A large CNC router stands on a mild-steel frame. At each end of the bed, a cross beam rests on two corner legs. This part stiffens the corner between leg and beam, so that the frame does not lean when the cutting head reverses.

- The beam's underside is level, 515 mm above the floor, with a flat 76 mm wide.
- The leg's inner face is a vertical plate, 184 mm wide and 6 mm thick. It meets the beam's underside at 90°.
- The head's drive can push sideways with 2,250 N. Count on one end frame taking it all, half at each corner: 1,125 N over 515 mm, or 580 N·m.
- Indoor use, in wood dust.
- 160 a year.

The corner must resist 580 N·m in either direction, and both neighbours are weldable mild steel. A flat triangular plate of S235, laser-cut and welded along two edges, does this with no machining.

The two edges are 110 mm long. The plate is 8 mm thick, which fits easily on the beam's 76 mm flat.

From the inner corner to the sloping edge the plate is 83 mm deep. If that section carried the whole moment alone, its modulus would be 8 x 83² / 6 = 9,200 mm³ and the stress 63 MPa. S235 yields at 235, so there is no need for a thicker plate.

Both sharp tips are cut off square, 8 mm high. A feather edge would burn away under the weld; the blunt end gives the bead something to finish on. The part has no holes and is the same from both sides, so one shape serves all four corners.

CAD program (FreeCAD, mm):

```python
"""Leg gusset, drawn lying flat. The origin is the inner corner; x runs along the beam's underside, y down the leg."""

import FreeCAD as App
import Part
from FreeCAD import Vector

CHEEK_T = 8
GUSSET = 110

size = GUSSET

points = [(0, 0), (size, 0), (size, CHEEK_T), (CHEEK_T, size), (0, size)]
outline = Part.makePolygon([Vector(x, y, -CHEEK_T / 2) for x, y in points + points[:1]])

result = Part.Face(outline).extrude(Vector(0, 0, CHEEK_T))
Part.show(result)
```
